A motor-driven capacitor hangs from one plate, which also keeps the motor in line with the drive below. Positions are from the shaft axis.

- Upper face, motor: NEMA 23, with a pilot 38.1 mm in diameter and 1.6 mm high. Four M4 screws on a 47.14 mm square reach 4.2 mm into the plate.
- Upper face, chassis: four M5 screws on a 70 by 50 mm rectangle, its long side along X.
- Lower face, plastic housing: a spigot 46.9 mm in diameter and 1.5 mm high. Six M4 screws on a 63 mm circle, the first on the X axis, reach 4.4 mm into the plate.
- Motor and housing must be centred on each other within 0.1 mm.
- The whole product weighs 1.8 kg; motor torque is 0.6 N m.
- Outline: at most 95 by 70 mm.
- 2,000 plates a year.

Fourteen threads and two registers on one axis make this a milled part, in 6061 aluminium. The load is only 18 N, so the screws set the thickness: 5 mm holds their full reach of 4.2 to 4.4 mm, about six turns of M4. All threads go right through, which makes them easy to tap.

A through bore of 38.16 mm takes the motor's pilot. From below, a 47 mm recess, 1.8 mm deep, takes the housing's spigot with 0.3 mm to spare in depth. Radial play is 0.03 mm at one and 0.05 mm at the other, 0.08 mm together.

The outline is 85 by 61 mm with 2 mm corner chamfers. Along X it leaves 5 mm outside the chassis threads. Across, it is tight: four of the housing's threads lie 27.3 mm from the long centre line, with 1.2 mm of metal beyond them. I accept that, since these screws only clamp a plastic flange and are tightened lightly.

The model, in OpenSCAD:

```openscad
// Mounting plate.

$fn = 192;

edge = 0.3;
register_d = 47;
register_depth = 1.8;
pad_pcd = 63;
mount_l = 85;
mount_w = 61;
mount_t = 5;
mount_corner = 2;
chassis_x = 70;
chassis_y = 50;
motor_holes = 47.14;
pilot_bore = 38.16;
eps = 0.01;

// A round cut between two heights, run out by eps at both ends.
module bore(d, z0, z1) {
    translate([0, 0, z0 - eps])
        cylinder(d = d, h = z1 - z0 + 2 * eps);
}

// A through hole with its top rim chamfered.
module chamfered_bore(d) {
    bore(d, 0, mount_t);
    translate([0, 0, mount_t - edge])
        cylinder(r1 = d / 2, r2 = d / 2 + edge + eps, h = edge + eps);
}

// The children at the corners of an x by y rectangle.
module corners(x, y) {
    for (sx = [-1, 1], sy = [-1, 1])
        translate([sx * x / 2, sy * y / 2, 0])
            children();
}

module plate() {
    linear_extrude(mount_t)
        hull() {
            square([mount_l - 2 * mount_corner, mount_w], center = true);
            square([mount_l, mount_w - 2 * mount_corner], center = true);
        }
}

difference() {
    plate();
    bore(pilot_bore, 0, mount_t); // NEMA 23 pilot
    translate([0, 0, -eps])
        cylinder(d = register_d, h = register_depth + eps);
    corners(motor_holes, motor_holes)
        bore(4, 0, mount_t);
    for (a = [0:60:300])
        rotate([0, 0, a])
            translate([pad_pcd / 2, 0, 0])
                bore(4, 0, mount_t);
    corners(chassis_x, chassis_y)
        chamfered_bore(5);
}
```
